Needed: 800,000 a year of the lower half of a mini quadcopter's folding arm. It holds the motor, turns on the body's hinge and lands the craft. Datum: the pivot axis, with heights from the ground.

- Hinge boss: 3.4 mm in diameter at its top, 3.5 at its foot, standing on a fixed lug at 17.68 and ending at 21.7.
- Two stops on the body, each 2.92 mm from the pivot axis, meet the arm's sides: one when it is open, the other when it is folded by 120°.
- The upper half meets it at 19.4. Its roof's underside is at 20.55, and a sprung tongue 3.1 mm wide dips to about 20.2 near the pivot. It brings four 1.1 mm pins at 8.6 and 11.8 mm, ±1.75 off centre, and a snap loop whose bar, 2.2 mm wide inside, has its top at 16.7, 23.4 mm from the pivot.
- Motor: 7 x 16 mm, axis at 19 mm, top at 24.8. Allow for cans up to 16.7 long. Two 0.6 mm leads leave its lower end for the hinge.
- The ground pushes up with 5 N under the motor.
- It is used in damp air as well as dry.

The landing load sets the beam. I make it solid, 5.8 x 1.7 mm. At the first pin holes, 5 x 10.4 / ((5.8 - 2 x 1.06) x 1.7² / 6) gives 29 MPa, with no help from the upper half. Moist PA6 yields at about 40 MPa, and it is tough enough for knocks and for the snap.

A hub with a 3.7 mm bore rises to 20.55, so it bears on about 2.5 mm of the boss above its lead-in and props the upper half. It dips to 20.0 under the tongue.

The sleeve round the motor has a wall of about 0.6 mm. Its seat at 8.1 leaves room for the longest can, and four crush ribs take up the play. Three slots at its foot relieve and cool the seat. A channel 1.6 mm wide in a rib takes the leads up to the beam. A 2.5 mm peg with a round end is the foot. Everything draws vertically, so the mould needs no slides.

CAD program (FreeCAD, mm):

```python
"""Arm bottom."""

import math
import FreeCAD as App
import Part
from FreeCAD import Vector

ARM_LENGTH = 19
WALL = 1
GAP = 0.1
DRAFT, LEAST_DRAFT = 1, 0.55
BEYOND = 40  # where a cut runs out of the body
SEAM = 19.4
PIVOT_BORE = 3.7
LEAD_IN = 0.3
ARM_HALF, ARM_LOW, ARM_HIGH, ARM_WALL, ARM_ROUND = 2.9, 17.7, 21.5, 0.8, 0.4
ARM_ROOF, HUB_OUT, HUB_DIP = 0.95, 4.9, 20  # the hub rises from the lower half to the roof, and dips under the tongue
ARM_PINS, ARM_PIN_D, ARM_PIN_TIGHT = [(8.6, 1.75), (11.8, 1.75)], 1.1, 0.04  # four pins make one beam of the halves
TONGUE_HALF = 1.55
CAP_D = 8.7
CAP_TOP = 25.6
SLEEVE_D, SLEEVE_LOW, COLLAR_LOW = 8.5, 5.4, 17.8
RIB_X, RIB_HALF = 13.8, 1.7
CHANNEL_X, CHANNEL_HALF = 14.6, 0.8  # the leads' channel
POD_SLOTS, POD_SLOT, POD_SLOT_TOP, POD_SLOT_IN = 3, 1.6, 12.4, 2.7
COLLAR_TOP, COLLAR_X = 18.9, 15.8  # the halves meet along the beam; the cap stands clear of the collar
LOOP_BAR = 16.7
LOOP_IN = 4.4
LOOP_HALF = 1.1
BARB = 0.7
FOOT_D = 2.5
GATE_FLAT = 0.2  # at the back of each eye, so that the gate's scar clears the hinge's stop wall
MOTOR_D = 7
MOTOR_LENGTH = 16
MOTOR_Z = CAP_TOP - ARM_WALL - MOTOR_LENGTH
MOTOR_SEAT = MOTOR_Z - 0.7  # the cap sets the motor's height; its seat leaves room for one of up to 16.7
MOTOR_BORE = 7.15
CRUSH_ANGLES, CRUSH_D, CRUSH_TIGHT, CRUSH_LENGTH = (60, 152, 208, 300), 0.7, 0.2, 2.8  # ribs that grip the motor's foot, tight on the diameter
SNAP_PLAY = 0.15  # behind each barb, so that it still drops in when the halves are 0.1 off


def lean(height, degrees=DRAFT):
    return abs(height) * math.tan(math.radians(degrees))


def plan(x0, x1, y0, y1, r, z, by):
    """The outline of an oblong with rounded corners at height z, moved inward by so much."""
    x0, x1, y0, y1 = x0 + by, x1 - by, y0 + by, y1 - by
    if not r:
        return Part.makePolygon([Vector(x0, y0, z), Vector(x1, y0, z), Vector(x1, y1, z), Vector(x0, y1, z), Vector(x0, y0, z)])
    r -= by  # the corners stay concentric
    k = r * (1 - math.sqrt(0.5))
    runs = [
        (Vector(x0, y0 + r, z), Vector(x0 + k, y0 + k, z), Vector(x0 + r, y0, z)),
        (Vector(x1 - r, y0, z), Vector(x1 - k, y0 + k, z), Vector(x1, y0 + r, z)),
        (Vector(x1, y1 - r, z), Vector(x1 - k, y1 - k, z), Vector(x1 - r, y1, z)),
        (Vector(x0 + r, y1, z), Vector(x0 + k, y1 - k, z), Vector(x0, y1 - r, z)),
    ]
    edges = []
    for run, following in zip(runs, runs[1:] + runs[:1]):
        edges += [Part.Arc(*run).toShape(), Part.makeLine(run[-1], following[0])]
    return Part.Wire(edges)


def prism(x0, x1, y0, y1, z0, z1, in0, in1, r=0):
    """An oblong raised from z0 to z1, moved inward by in0 at one end and in1 at the other."""
    return Part.makeLoft([plan(x0, x1, y0, y1, r, z0, in0), plan(x0, x1, y0, y1, r, z1, in1)], True, True)


def across(profile, y0, y1):
    """A side profile of (x, z) points, drawn across from y0 to y1."""
    points = [Vector(x, y0, z) for x, z in profile]
    return Part.Face(Part.makePolygon(points + points[:1])).extrude(Vector(0, y1 - y0, 0))


def post(place, d, z_wide, z_narrow, draft=DRAFT):
    """A round post, or cored hole, of diameter d at z_narrow, which widens toward z_wide."""
    (z0, r0), (z1, r1) = sorted([(z_narrow, d / 2), (z_wide, d / 2 + lean(z_wide - z_narrow, draft))])
    base = Vector(place[0], place[1], z0)
    if draft:
        return Part.makeCone(r0, r1, z1 - z0, base)
    return Part.makeCylinder(d / 2, z1 - z0, base)


def level(part, z):
    """The edges of a part's flat end at height z."""
    return [e for e in part.Edges if abs(e.CenterOfMass.z - z) < 0.01]


POD = (ARM_LENGTH, 0)
PIVOT = (0, 0)


def beam():
    """Half the arm's beam, with its eye round the pivot."""
    back = GATE_FLAT - ARM_HALF
    y = math.sqrt(ARM_HALF**2 - back**2)
    c = ARM_HALF * math.sqrt(0.5)
    z = ARM_LOW
    outline = Part.Wire([
        Part.Arc(Vector(0, ARM_HALF, z), Vector(-c, c, z), Vector(back, y, z)).toShape(),
        Part.makeLine(Vector(back, y, z), Vector(back, -y, z)),
        Part.Arc(Vector(back, -y, z), Vector(-c, -c, z), Vector(0, -ARM_HALF, z)).toShape(),
        Part.makeLine(Vector(0, -ARM_HALF, z), Vector(ARM_LENGTH, -ARM_HALF, z)),
        Part.makeLine(Vector(ARM_LENGTH, -ARM_HALF, z), Vector(ARM_LENGTH, ARM_HALF, z)),
        Part.makeLine(Vector(ARM_LENGTH, ARM_HALF, z), Vector(0, ARM_HALF, z)),
    ])
    half = Part.Face(outline).extrude(Vector(0, 0, SEAM - ARM_LOW))
    return half.makeFillet(ARM_ROUND, level(half, ARM_LOW))


def crush_ribs(z_root, z_end):
    """Four ribs that grip the motor, each with a lead-in at its free end."""
    out = (MOTOR_D - CRUSH_TIGHT + CRUSH_D) / 2
    places = [(ARM_LENGTH + out * math.cos(math.radians(a)), out * math.sin(math.radians(a))) for a in CRUSH_ANGLES]
    ribs = [post(place, CRUSH_D, z_root, z_end, 0) for place in places]
    tips = [post(place, CRUSH_D - 2 * lean(1, 15), z_end, z_end + 1, 15) for place in places]
    return ribs + tips


def pod_slots():
    """Three slots that relieve the motor's seat and cool it; they run out through the sleeve's floor."""
    slot = prism(ARM_LENGTH + POD_SLOT_IN, ARM_LENGTH + 5, -POD_SLOT / 2, POD_SLOT / 2, SLEEVE_LOW - 1, POD_SLOT_TOP, -lean(POD_SLOT_TOP - SLEEVE_LOW), 0)
    return [slot.rotated(Vector(ARM_LENGTH, 0, 0), Vector(0, 0, 1), 360 / POD_SLOTS * k) for k in range(POD_SLOTS)]


def make_arm_bottom():
    sleeve = post(POD, SLEEVE_D - 2 * lean(SEAM - SLEEVE_LOW, LEAST_DRAFT), SEAM, SLEEVE_LOW, LEAST_DRAFT)
    sleeve = sleeve.makeFillet(0.7, level(sleeve, SLEEVE_LOW))
    rib = prism(RIB_X, ARM_LENGTH, -RIB_HALF, RIB_HALF, SLEEVE_LOW, SEAM, lean(SEAM - SLEEVE_LOW, LEAST_DRAFT), 0, 1)
    rib = rib.makeFillet(0.5, level(rib, SLEEVE_LOW))
    body = sleeve.fuse(rib).removeSplitter()
    body = body.fuse(post(POD, CAP_D + 0.05, SEAM, COLLAR_LOW)).removeSplitter()
    body = body.fuse(beam()).removeSplitter()
    # the hub bears on the boss as far up as the roof, props the upper eye and keeps the leads off the boss
    body = body.fuse(post(PIVOT, HUB_OUT, SEAM, ARM_HIGH - ARM_ROOF, 0)).removeSplitter()
    dip_half = TONGUE_HALF + 2 * GAP
    body = body.cut(Part.makeBox(HUB_OUT, 2 * dip_half, ARM_HIGH - HUB_DIP, Vector(0, -dip_half, HUB_DIP)))
    body = body.cut(post(PIVOT, PIVOT_BORE, ARM_HIGH, ARM_LOW, 0))
    body = body.cut(post(PIVOT, PIVOT_BORE, ARM_LOW, ARM_LOW + LEAD_IN, 30))
    for x, y in ARM_PINS:
        for side in (y, -y):
            body = body.cut(post((x, side), ARM_PIN_D - ARM_PIN_TIGHT, SEAM, ARM_LOW, 0))
    body = body.cut(Part.makeBox(BEYOND - COLLAR_X, 2 * CAP_D, SEAM - COLLAR_TOP, Vector(COLLAR_X, -CAP_D, COLLAR_TOP)))
    body = body.fuse(post(POD, FOOT_D, SLEEVE_LOW, FOOT_D / 2, 2)).removeSplitter()
    body = body.fuse(Part.makeSphere(FOOT_D / 2, Vector(ARM_LENGTH, 0, FOOT_D / 2), Vector(0, 0, 1), -90, 0, 360)).removeSplitter()
    # the barb for the top's snap loop
    root, tip, catch = ARM_LENGTH + SLEEVE_D / 2 - 0.3, ARM_LENGTH + LOOP_IN + BARB, LOOP_BAR + SNAP_PLAY
    barb = across([(root, catch), (tip, catch), (tip, catch + 0.5), (ARM_LENGTH + SLEEVE_D / 2, COLLAR_TOP), (root, COLLAR_TOP)], GAP - LOOP_HALF, LOOP_HALF - GAP)
    body = body.fuse(barb).removeSplitter()
    # the motor's seat, the room under it and the channel for its leads
    body = body.cut(post(POD, MOTOR_BORE - GAP, SEAM, MOTOR_SEAT, LEAST_DRAFT))
    body = body.cut(post(POD, MOTOR_BORE, SEAM, COLLAR_TOP - LEAD_IN, 15))
    body = body.multiFuse(crush_ribs(MOTOR_SEAT, MOTOR_SEAT + CRUSH_LENGTH)).removeSplitter()
    body = body.cut(post(POD, MOTOR_D - 1, MOTOR_SEAT, SLEEVE_LOW + WALL))
    body = body.cut(prism(CHANNEL_X, ARM_LENGTH, -CHANNEL_HALF, CHANNEL_HALF, SLEEVE_LOW + WALL, SEAM, lean(SEAM - SLEEVE_LOW, LEAST_DRAFT), 0))
    body = body.cut(across([(RIB_X - 1, SEAM), (RIB_X + 0.3, ARM_LOW + WALL), (CHANNEL_X + 0.3, ARM_LOW), (CHANNEL_X + 0.3, SEAM)], 0.05 - CHANNEL_HALF, CHANNEL_HALF - 0.05))
    for slot in pod_slots():
        body = body.cut(slot)
    return body.removeSplitter()


result = make_arm_bottom()
Part.show(result)
```
